- Job: anchor the front end of a webbing carrying handle to a boat's deck, and hold down the front of the hatch lid behind it.
- Datum: the middle of the heel, on the deck pad; x forward and level. The pad is 37.6 × 36.6 mm, rounded at the nose, and falls 9° forward.
- Deck: upright 2.3 mm pilot holes, 10 mm deep, at x 20 and 30, for 2.9 × 13 mm thread-forming screws with 5.5 mm heads.
- Strap: 25 mm wide, doubled to 4 mm between x 3 and 27, with 5.9 mm holes at x 10.5 and 20. It leaves over the heel and loops back above, leaving about 8 mm over the pad.
- Lid: two toes, 2.3 mm wide at y ±14.1, reach 3.4 mm in. Their tops are 4.3 mm above the pad and push up with about 25 N in all.
- Load: boat and cargo weigh 34 N. Allow 100 N for a jerk on this end alone.
- Wet, in sunlight; 2,000 a year.

Webbing that is only pinched creeps out, and screw threads would saw at its holes. This clamp therefore hangs the strap on two smooth 5.6 mm posts at x 10.5 and 20. At 100 N they press on the webbing with 100 / (2 × 5.6 × 3) = 3 MPa.

The cap is moulded in ASA, 37 × 36 mm and 7 mm high with 2 mm walls. Its rim and posts bottom on the pad. Cross bars and the boss round the screws stop 3 mm above it, so the doubled strap is squeezed from 4 to 3 mm however hard the screws are driven. That also fixes the height of the heel, which the lid's toes need.

A notch in the heel, 31.2 mm wide and 4.4 mm high, lets the strap out and the toes in beside it. The screw heads sit in recesses 5 mm above the pad. The screws at x 10.5 and 20 run inside the posts, away from the webbing.

Screws at x 20 and 30 alone would leave the cap too weak for the jerk. The strap pulls up on the heel, 19 mm behind the screw at x 20, and the toes push there too: 125 N × 19 mm = 2,375 N mm. At x 20 the roof and side walls have a second moment of about 260 mm⁴, with the rim 5 mm from the neutral axis, so the rim would see 2,375 × 5 / 260 = 46 MPa, and ASA yields at about 45. A third screw therefore runs through the post at x 10.5, with the same hole and recess as the others, and the boss reaches back to x 5.8. That halves the lever to 9.5 mm and the stress to 23 MPa. The strap's loop is held aside to drive it. The deck's designer is asked for a third pilot hole, at x 10.5, 2.3 mm across and 10 mm deep like the other two.

The model, in FreeCAD:

```python
"""Front clamp."""

import math

import FreeCAD as App
import Part
from FreeCAD import Vector

DRAFT = 1
CLEAR_D = 3.4
HEAD_ROOM_D = 6.2
TOE_Y = 14.1
TOE_W = 2.2
CLAMP_L, CLAMP_W, CLAMP_H, CLAMP_WALL = 37, 36, 7, 2
FRONT_HOLES = (10.5, 20, 30)  # the first holds the heel down against the strap's pull
CLAMP_SEAT = 5
STRAP_POST_D = 5.6
STRAP_PITCH = 9.5
HEM_SQUEEZE = 1
CLAMP_BAR_T = 1.2
CLAMP_BOSS_D = 9.4
CLAMP_RIBS, CLAMP_RIB_Y = (12, 17.5, 23), 11
FRONT_PAD_SLOPE = 9
STRAP_T = 2
NOTCH_H = 4.4
FRONT_NOTCH_W = 2 * TOE_Y + TOE_W + 0.8


def lean(rise, angle):
    return rise * math.tan(math.radians(angle))


def boss(d, root, tip, draft=DRAFT):
    """A round boss or cored hole: d across at its tip, wider by its draft toward its root."""
    height = root - tip
    return Part.makeCone(d / 2, d / 2 + lean(height, draft), height, Vector(0, 0, tip))


def rounded_rectangle(length, width, heel_r, nose_r, z):
    x, y = length / 2, width / 2
    if heel_r == 0 and nose_r == 0:
        return Part.makePolygon([Vector(x, -y, z), Vector(x, y, z), Vector(-x, y, z), Vector(-x, -y, z), Vector(x, -y, z)])
    corners = [
        (x - nose_r, nose_r - y, nose_r),
        (x - nose_r, y - nose_r, nose_r),
        (heel_r - x, y - heel_r, heel_r),
        (heel_r - x, heel_r - y, heel_r),
    ]
    arcs = [
        Part.makeCircle(r, Vector(cx, cy, z), Vector(0, 0, 1), 90 * i - 90, 90 * i)
        for i, (cx, cy, r) in enumerate(corners)
    ]
    edges = []
    for arc, following in zip(arcs, arcs[1:] + arcs[:1]):
        edges += [arc, Part.makeLine(arc.Vertexes[-1].Point, following.Vertexes[0].Point)]
    return Part.Wire(edges)


def block(length, width, root, tip, r=0, draft=DRAFT):
    """A rib, pad or pocket: length by width at its tip, larger by its draft toward its root."""
    grow = lean(abs(root - tip), draft)
    root_r = r + grow if r else 0
    ends = [
        rounded_rectangle(length, width, r, r, tip),
        rounded_rectangle(length + 2 * grow, width + 2 * grow, root_r, root_r, root),
    ]
    return Part.makeLoft(ends, True, True)


FRONT_POSTS = (FRONT_HOLES[1] - STRAP_PITCH, FRONT_HOLES[1])


def clamp_pad(slope, lift=0):
    return App.Placement(Vector(0, 0, lift), App.Rotation(Vector(0, 1, 0), slope))


def space_above(pad):
    return Part.makeBox(200, 200, 100, Vector(-100, -100, 0)).transformed(pad.toMatrix())


def clamp_body(slope, wall):
    """A strap clamp's cap, heel at the origin, on a pad that falls by slope toward its nose."""
    outlines = []
    for z in (CLAMP_H - 15, CLAMP_H + 1):
        inset = wall + lean(z, 2)
        outline = rounded_rectangle(CLAMP_L - 2 * inset, CLAMP_W - 2 * inset, 3 - inset, 12 - inset, z)
        outlines.append(outline.translated(Vector(CLAMP_L / 2, 0, 0)))
    body = Part.makeLoft(outlines, True, True)
    return body.cut(space_above(clamp_pad(slope, CLAMP_H - wall))).Solids[0]


def clamp_notch(width):
    """Lets the strap out and the lid's toes in, both at the heel."""
    return block(5, width, -8, NOTCH_H, draft=3)


slope = FRONT_PAD_SLOPE
screws = FRONT_HOLES
posts = sorted({*screws, *FRONT_POSTS})

start, end = screws[0] - CLAMP_BOSS_D / 2, CLAMP_L + CLAMP_WALL
bosses = block(end - start, CLAMP_BOSS_D, CLAMP_H, -3, r=CLAMP_BOSS_D / 2 - 0.5)
bosses = bosses.translated(Vector((start + end) / 2, 0, 0))
bar = block(CLAMP_BAR_T - 0.2, CLAMP_W, CLAMP_H, -3)
bosses = bosses.fuse([bar.translated(Vector(a, 0, 0)) for a in posts])
bosses = bosses.common(space_above(clamp_pad(slope, 2 * STRAP_T - HEM_SQUEEZE)))
post = boss(STRAP_POST_D, CLAMP_H, -1)
bosses = bosses.fuse([post.translated(Vector(a, 0, -lean(a, slope))) for a in posts]).removeSplitter()

room = clamp_body(slope, CLAMP_WALL).fuse(clamp_notch(FRONT_NOTCH_W)).removeSplitter()
room = room.cut(bosses)

clamp = clamp_body(slope, 0)
top = max(clamp.Faces, key=lambda f: f.CenterOfMass.z)
clamp = clamp.makeChamfer(1, top.Edges)
clamp = clamp.common(space_above(clamp_pad(slope)))

# Ribs on the cheeks beside the screws
rib = block(3.6, 6, -0.5, 0.5, r=0.6, draft=slope + 5)
ribs = []
for a in CLAMP_RIBS:
    for y in (CLAMP_RIB_Y, -CLAMP_RIB_Y):
        place = clamp_pad(slope, CLAMP_H) * App.Placement(Vector(a, y, 0), App.Rotation())
        ribs.append(rib.transformed(place.toMatrix()))
clamp = clamp.fuse(ribs).removeSplitter()
clamp = clamp.cut(room)

holes = []
for a in screws:
    seat = Vector(a, 0, CLAMP_SEAT - lean(a, slope))
    holes.append(boss(HEAD_ROOM_D, 5, 0).translated(seat))
    holes.append(Part.makeCylinder(CLEAR_D / 2, 7, Vector(0, 0, -6)).translated(seat))
clamp = clamp.cut(holes)

result = clamp.removeSplitter()
Part.show(result)
```
